This piece bolts a servo motor to its machine and carries the front bearing. Datum: mounting face, z = 0, positive toward the shaft's tip.

Machine: bore 110 H7, spigot 6 high, four M8 on a 145 circle at 45°, 130 mm square face. Nothing else may stand above the face outside the spigot.

Housing: joint at z = −14, bore 121, 7.5 deep; four M5 × 16 screws at radius 68, 30° and every 90°, heads 6.2 high with washers, entering 9.8; a 3 mm dowel standing out 5 mm at radius 69.5, 149°.

Bearing 25 × 52 × 15, front face at z = −4, its outer ring clamped by a plate on four M3 at radius 30, 45°. Seal 40 × 7, front at z = 5.5. A circlip 33 across its lugs must pass from the front. Coil heads reach z = −18 and insulator posts z = −15, out to radius 57.3. Ribs on the insulator, out to radius 58.3, reach z = −21.5, and the register must end short of them.

Loads: 899 N across the bearing, 196 N along it toward the rear, 42.9 N m. It runs at about 105 °C, IP65, 5,000 a year.

Hub, ribs, pockets and bolt ears in one piece at 5,000 a year suit die casting, in A380. Only the fitting faces are turned, with 0.6 mm of stock.

The M5 heads must stay below the face, so each sits in a pocket 9 deep, open to the edge. The 5 mm floor under it gives the 9.8 mm of thread entry. Between spigot and hub the metal is cored down to a 4 mm web with ribs on both sides, and smaller pockets from behind thin the heavy corners. The rear is hollow, which leaves room for the coil heads.

The bearing seat is 52.01. Hot aluminium opens about 0.04 mm more than the steel ring, so the ring is clamped: the hub ends 0.2 short of it and the plate springs on the ring. The throat between bearing and seal is 36 mm, so the circlip passes. The 121 register carries an O-ring groove 1.2 deep for a 1.5 cord. The dowel's hole is 3.2, since the dowel only clocks.

The model, in build123d:

```python
"""Front flange."""

import math
from build123d import *

FRAME = 130
HALF = FRAME / 2
BAND = 85  # width of the housing's four sides, between the corner recesses
BAND_R = 1.2
TIE_R, TIE_ANGLE = 68, 30  # the four screws at each end of the housing
DOWEL_R = 69.5
FRONT_DOWEL_ANGLE = 149
DOWEL_FREE = 3.2
DOWEL_REAM = 5.5
DRAFT_OUT, DRAFT_IN = 1.5, 3
STOCK = 0.6  # on faces that are machined
CAST_R = 1.2
THREAD = {3: (0.5, 2.5, 3.4), 4: (0.7, 3.3, 4.5), 5: (0.8, 4.2, 5.5), 6: (1, 5, 6.6)}
DRILL_POINT = 140
FRONT_REGISTER_D = 121
REGISTER_L = 7
REGISTER_PLAY = 0.08
GLAND_W = 2.15
GLAND_DEEP = 1.2
GLAND_AT = 3.8
LEAD_IN = 0.8
FLANGE_T, EAR_T, CORNER_CUT = 14, 12, 14
BOLT_CIRCLE, BOLT_HOLE = 145, 9
BOLT_CORE, FLANGE_WALL, FLANGE_R = 7.4, 2.8, 1.5  # the cored bolt holes, the wall of the register, and the fillets
CORE_POCKET = ((62, -16, 2), (48, -40.5, 2), (62, -40.5, 2))  # pockets thin the heavy places from behind: one in each corner
DOWEL_POCKET = ((-62, 16, 1.5), (-48, 40.5, 1.5), (-56.4, 40.5, 1.5), (-56.4, 33.5, 2), (-62, 30, 1.5))  # a narrower one beside the dowel
RIM_SLOT_R, RIM_SLOT_W, RIM_SLOT_ARCS = 62.7, 2.3, ((-15, 7), (8, 16), (37, 10))  # round the register: start and span
EAR_POCKET_D, EAR_POCKET_AT = 4.6, (59.8, 45.1)
HUB_SLOT_R, HUB_SLOT_W, HUB_SLOT_ARC, HUB_SLOTS = 23.1, 3, 31, 8  # in the bearing's shoulder
CORE_POCKET_Z, RIM_SLOT_Z, HUB_SLOT_Z = -4.5, -8, 0.5
SPIGOT_D, SPIGOT_H, SPIGOT_PLAY = 110, 6, 0.02
RECESS_D, HUB_D = 102, 65
RECESS_FLOOR_Z, WEB_T = -2, 4
RIB_W, RIB_TOP_Z, RIBS = 3, 4.5, 4
RIB_SUNK = 0.1  # their fillets run out so far under the floor of the recess
POCKET_W, POCKET_DEEP, POCKET_LIP_R = 13, 9, 2
INNER_HUB_D, INNER_RIBS, INNER_RIB_Z, PLATE_BOSS_D = 61, 8, -13, 7
SEAL_OD = 40
SEAL_W = 7
SEAL_Z = SPIGOT_H - 0.5
THROAT_D, THROAT_Z, RELIEF_D = 36, -3.2, 45
FRONT_BEARING = (25, 52, 15)
FRONT_SEAT_D = FRONT_BEARING[1] + 0.01
FRONT_BEARING_Z = -4
PLATE_Z = FRONT_BEARING_Z - FRONT_BEARING[2]
PLATE_SCREW_R = 30
PLATE_NIP = 0.2  # the outer ring stands so far out of the hub, and the plate springs on it
MIN_Z = (Align.CENTER, Align.CENTER, Align.MIN)
MAX_Z = (Align.CENTER, Align.CENTER, Align.MAX)


def lean(height, degrees):
    return abs(height) * math.tan(math.radians(degrees))


def polar(radius, degrees):
    return radius * math.cos(math.radians(degrees)), radius * math.sin(math.radians(degrees))


def swung(x, y, degrees):
    return polar(math.hypot(x, y), math.degrees(math.atan2(y, x)) + degrees)


def four(radius, first):
    return [polar(radius, first + 90 * k) for k in range(4)]


def outline(corners, plane=Plane.XY):
    """A face from corners (x, y), or (x, y, radius) where one is rounded."""
    with BuildSketch(plane) as sketch:
        Polygon(*[c[:2] for c in corners], align=None)
        for x, y, radius in (c for c in corners if len(c) > 2):
            fillet(sketch.vertices().sort_by_distance((x, y, 0))[0], radius)
    return sketch.sketch


def turned(corners):
    """A body of revolution about z from corners (r, z)."""
    with BuildPart() as body:
        revolve(outline(corners, Plane.XZ), Axis.Z)
    return body.part


def drilled(d, depth):
    """What a drill takes, from z = 0 downward."""
    return turned([(0, 0), (d / 2, 0), (d / 2, -depth), (0, -depth - lean(d / 2, 90 - DRILL_POINT / 2))])


def tapped(size, depth, drill_depth):
    """A blind thread with its tap drill, from z = 0 downward."""
    with BuildPart() as hole:
        add(drilled(THREAD[size][1], drill_depth))
        Cylinder(size / 2, depth, align=MAX_Z)
    return hole.part


def boss(d, height, draft=DRAFT_IN):
    """A drafted boss that stands on z = 0."""
    return turned([(0, 0), (d / 2 + lean(height, draft), 0), (d / 2, height, 0.5), (0, height)])


def rib(start, end, floor, top):
    """A drafted rib along x with a round crest, filleted into the floor."""
    root, under = RIB_W / 2 + lean(top - floor, DRAFT_IN), floor + math.copysign(1, floor - top)
    half = [(RIB_W / 2, top, 1), (root, floor, CAST_R), (root + 2 * CAST_R, floor), (root + 2 * CAST_R, under)]
    with BuildPart() as body:
        extrude(outline([*half, *[(-y, *rest) for y, *rest in half[::-1]]], Plane.YZ.offset(start)), end - start, dir=(1, 0, 0))
    return body.part


def register(d, face, way):
    """The turned outside of a register, from its shoulder at z = face: O-ring groove and lead-in."""
    r, root = (d - REGISTER_PLAY) / 2, d / 2 - GLAND_DEEP
    steps = [(r, 0), (r, GLAND_AT - GLAND_W / 2), (root, GLAND_AT - GLAND_W / 2), (root, GLAND_AT + GLAND_W / 2), (r, GLAND_AT + GLAND_W / 2),
             (r, REGISTER_L - LEAD_IN), (r - LEAD_IN / 2, REGISTER_L)]
    return [(x, face + way * z) for x, z in steps]


def cross_outline(z=0, inset=0):
    """The outline that the flange shares with the housing: four flat sides on a circle."""
    with BuildSketch(Plane.XY.offset(z)) as sketch:
        Circle(HALF - inset)
        RectangleRounded(FRAME - 2 * inset, BAND - 2 * inset, BAND_R)
        RectangleRounded(BAND - 2 * inset, FRAME - 2 * inset, BAND_R)
        fillet([v for v in sketch.vertices() if abs(math.hypot(v.X, v.Y) - HALF + inset) < 0.001 and min(abs(v.X), abs(v.Y)) > 1], BAND_R)
    return sketch.sketch


def cross_plate(z0, z1, inset=0):
    with BuildPart() as plate:
        loft([cross_outline(z0, inset), cross_outline(z1, inset + lean(z1 - z0, DRAFT_OUT))], ruled=True)
    return plate.part


FRONT_DOWEL = polar(DOWEL_R, FRONT_DOWEL_ANGLE)
WEB_Z = RECESS_FLOOR_Z - WEB_T
SEAL_FLOOR_Z = SEAL_Z - SEAL_W
HUB_END_Z = PLATE_Z + PLATE_NIP
FLANGE_FACE = [(SEAL_OD / 2 + LEAD_IN / 2, SPIGOT_H), (SPIGOT_D / 2 - 0.5, SPIGOT_H), ((SPIGOT_D - SPIGOT_PLAY) / 2, SPIGOT_H - 0.5), ((SPIGOT_D - SPIGOT_PLAY) / 2, 0)]
SEAL_BORE = [(SEAL_OD / 2 + LEAD_IN / 2, SPIGOT_H), (SEAL_OD / 2, SPIGOT_H - LEAD_IN), (SEAL_OD / 2, SEAL_FLOOR_Z), (THROAT_D / 2, SEAL_FLOOR_Z)]
FRONT_SEAT = [(FRONT_SEAT_D / 2 + LEAD_IN / 2, HUB_END_Z), (FRONT_SEAT_D / 2, HUB_END_Z + LEAD_IN), (FRONT_SEAT_D / 2, FRONT_BEARING_Z),
              (RELIEF_D / 2, FRONT_BEARING_Z), (RELIEF_D / 2 - LEAD_IN, THROAT_Z), (THROAT_D / 2, THROAT_Z)]
PLATE_THREAD, PLATE_DRILL = 7.5, 9.5


def flange_outline(z):
    half = HALF - lean(z + EAR_T, DRAFT_OUT)
    corners = [(half, half - CORNER_CUT), (half - CORNER_CUT, half)]
    return outline([(*swung(x, y, 90 * k), BAND_R) for k in range(4) for x, y in corners], Plane.XY.offset(z))


def screw_pocket():
    """The pocket of one flange screw, open to the +x side."""
    x, y = polar(TIE_R, TIE_ANGLE)
    levels = []
    for z in (-POCKET_DEEP, SPIGOT_H / 2):
        w, side = POCKET_W / 2 + lean(z + POCKET_DEEP, DRAFT_IN), HALF - lean(z + POCKET_DEEP, DRAFT_IN)
        flare = POCKET_LIP_R
        levels.append(outline([(side + 3, y + w + 3), (side, y + w + flare), (side - flare, y + w, 2), (x - w, y + w, w - 0.2),
                               (x - w, y - w, w - 0.2), (side - flare, y - w, 2), (side, y - w - flare), (side + 3, y - w - 3)], Plane.XY.offset(z)))
    with BuildPart() as pocket:
        loft(levels, ruled=True)
    return pocket.part


def flange_pockets():
    pad, shoulder, (x, y) = -FLANGE_T - STOCK, FRONT_BEARING_Z - STOCK - FLANGE_R, EAR_POCKET_AT
    arc = lambda radius, start, span: Edge.make_circle(radius, start_angle=start, end_angle=start + span)
    with BuildPart() as pockets:
        with BuildSketch(Plane.XY.offset(pad)):
            with PolarLocations(0, 3, 270, 270):
                add(outline(CORE_POCKET))
            add(outline(DOWEL_POCKET))
        extrude(amount=CORE_POCKET_Z - pad, dir=(0, 0, 1), taper=DRAFT_IN)
        with BuildSketch(Plane.XY.offset(pad)):
            with PolarLocations(0, 4):
                for start, span in RIM_SLOT_ARCS:
                    SlotArc(arc(RIM_SLOT_R, start, span), RIM_SLOT_W)
                with Locations((x, y), (y, x)):
                    Circle(EAR_POCKET_D / 2)
        extrude(amount=RIM_SLOT_Z - pad, dir=(0, 0, 1), taper=DRAFT_IN)
        with BuildSketch(Plane.XY.offset(shoulder)):
            with PolarLocations(0, HUB_SLOTS):
                SlotArc(arc(HUB_SLOT_R, -HUB_SLOT_ARC / 2, HUB_SLOT_ARC), HUB_SLOT_W)
        extrude(amount=HUB_SLOT_Z - shoulder, dir=(0, 0, 1), taper=DRAFT_IN)
    return pockets.part


def flange_casting():
    top, rear, hub_end, pad = SPIGOT_H + STOCK, -FLANGE_T - REGISTER_L - STOCK, PLATE_Z - STOCK, -FLANGE_T - STOCK
    wall, slope = FRONT_REGISTER_D / 2 - FLANGE_WALL, lean(top - RECESS_FLOOR_Z, DRAFT_IN)
    seal, seat = SEAL_OD / 2 - STOCK, FRONT_BEARING[1] / 2 - STOCK
    with BuildPart() as casting:
        loft([flange_outline(-EAR_T), flange_outline(STOCK)], ruled=True)
        add(cross_plate(-EAR_T, pad))
        add(turned([(0, top), (SPIGOT_D / 2 + STOCK, top), (SPIGOT_D / 2 + STOCK + lean(top, DRAFT_OUT), 0), (0, 0)]))
        add(turned([(0, -EAR_T), (FRONT_REGISTER_D / 2 + STOCK + lean(rear + EAR_T, DRAFT_OUT), -EAR_T), (FRONT_REGISTER_D / 2 + STOCK, rear), (0, rear)]))
        add(turned([(HUB_D / 2, top), (HUB_D / 2 + slope, RECESS_FLOOR_Z, FLANGE_R), (RECESS_D / 2 - slope, RECESS_FLOOR_Z, FLANGE_R), (RECESS_D / 2, top)]), mode=Mode.SUBTRACT)
        add(turned([(0, rear), (wall, rear), (wall - lean(rear - WEB_Z, DRAFT_IN), WEB_Z, FLANGE_R), (INNER_HUB_D / 2 + lean(hub_end - WEB_Z, DRAFT_IN), WEB_Z, FLANGE_R),
                    (INNER_HUB_D / 2, hub_end), (seat, hub_end), (seat - lean(hub_end - FRONT_BEARING_Z, DRAFT_IN), FRONT_BEARING_Z - STOCK, FLANGE_R),
                    (THROAT_D / 2 - STOCK - 0.3, FRONT_BEARING_Z - STOCK), (THROAT_D / 2 - STOCK, SEAL_FLOOR_Z + STOCK),
                    (seal - lean(SEAL_W, DRAFT_IN), SEAL_FLOOR_Z + STOCK, 1), (seal, top), (0, top)]), mode=Mode.SUBTRACT)
        with PolarLocations(0, RIBS, 45):
            add(rib(HUB_D / 2 - 1, RECESS_D / 2 + 1, RECESS_FLOOR_Z - RIB_SUNK, RIB_TOP_Z))
        with PolarLocations(0, INNER_RIBS):
            add(rib(INNER_HUB_D / 2 - 1, wall + 1, WEB_Z, INNER_RIB_Z))
        with Locations(*[Location((x, y, WEB_Z + 1), (180, 0, 0)) for x, y in four(PLATE_SCREW_R, 45)]):
            add(boss(PLATE_BOSS_D, WEB_Z + 1 - hub_end))
        with PolarLocations(0, 4):
            add(screw_pocket(), mode=Mode.SUBTRACT)
        with Locations(*[(x, y, -EAR_T) for x, y in four(BOLT_CIRCLE / 2, 45)]):
            Cone(BOLT_CORE / 2, BOLT_CORE / 2 + lean(EAR_T + STOCK, DRAFT_IN), EAR_T + STOCK, align=MIN_Z, mode=Mode.SUBTRACT)
        add(flange_pockets(), mode=Mode.SUBTRACT)
    return casting.part


rear = -FLANGE_T - REGISTER_L
with BuildPart() as flange:
    add(flange_casting())
    add(turned([(0, FRAME), (0, SPIGOT_H), *FLANGE_FACE, (FRAME, 0), (FRAME, FRAME)]), mode=Mode.SUBTRACT)
    add(turned([(FRAME, -FLANGE_T), *register(FRONT_REGISTER_D, -FLANGE_T, -1), (RECESS_D / 2, rear), (RECESS_D / 2, -FRAME), (FRAME, -FRAME)]), mode=Mode.SUBTRACT)
    add(turned([(0, SPIGOT_H), *SEAL_BORE, *FRONT_SEAT[::-1], (RECESS_D / 2, HUB_END_Z), (RECESS_D / 2, -FRAME), (0, -FRAME)]), mode=Mode.SUBTRACT)
    with Locations(*four(BOLT_CIRCLE / 2, 45)):
        Hole(BOLT_HOLE / 2)
    with Locations(*four(TIE_R, TIE_ANGLE)):
        Hole(THREAD[5][2] / 2)
    with Locations(*[Location((x, y, HUB_END_Z), (180, 0, 0)) for x, y in four(PLATE_SCREW_R, 45)]):
        add(tapped(3, PLATE_THREAD, PLATE_DRILL), mode=Mode.SUBTRACT)
    with Locations(Location((*FRONT_DOWEL, -FLANGE_T), (180, 0, 0))):
        add(drilled(DOWEL_FREE, DOWEL_REAM), mode=Mode.SUBTRACT)

result = flange.part
```
